- Closes the base of a processor cooler over its heat pipes and ties them to the frame.
- Datum: the centre of the frame's fin-side face, z = 0, rising toward the fins.
- The frame is aluminium, 78 mm wide in x, with an opening 40 mm wide.
- Five pipes of 6 mm run along y in that opening, 7 mm apart, axes at z = -1, so 2 mm of each stands proud. They are straight to y = ±24, then bend toward the fins.
- Nut holders stand on the frame beyond y = ±40. The fins begin at z = 38.5.
- Everything is soldered in one oven pass with tin-bismuth paste.
- The part helps the frame resist bending when the studs pull, 300 N at each corner.
- 20,000 wanted a year.

The straight run of the pipes sets the length: 48 mm, ending where the bends begin. At 72 mm wide, the cap has a flat land of 15 mm on the frame along each side of the opening, 720 mm² of solder a side, which ties the frame's two rails together.

Five grooves of 3.05 mm radius fit over the proud part of the pipes. They are 2.05 mm deep in a 4 mm section, so 1.95 mm remains above each pipe.

The shape is the same all along its length, so it is extruded in aluminium 6063 and sawn, with no milling. The ribs between grooves are short, 1.2 mm wide at their ends and wider at the root, which an extrusion die can stand. The long edges are rounded to 1 mm. Tumbling takes off the saw burrs, and nickel plating lets the solder wet.

CAD program (CadQuery, mm):

```python
"""Pipe cap. z = 0 is the frame's fin-side face, as in the brief, but here z rises away from the fins, so that face is the frame's underside."""

import cadquery as cq

PIPE_COUNT = 5
PIPE_SEAT = 6.1
PIPE_PITCH = 7
BASE_L = 118
CAP_W, CAP_L, CAP_T = 72, 48, 4
PIPE_RISE = 1  # pipe centre above the frame's underside


def pipe_grooves(z):
    return (
        cq.Workplane("XZ", origin=(0, 0, z))
        .rarray(PIPE_PITCH, 1, PIPE_COUNT, 1)
        .circle(PIPE_SEAT / 2)
        .extrude(BASE_L / 2, both=True)
    )


cap = (
    cq.Workplane("XY", origin=(0, 0, -CAP_T))
    .box(CAP_W, CAP_L, CAP_T, centered=(True, True, False))
    .edges("|Y")
    .fillet(1)
    .cut(pipe_grooves(PIPE_RISE))
)

result = cap
```
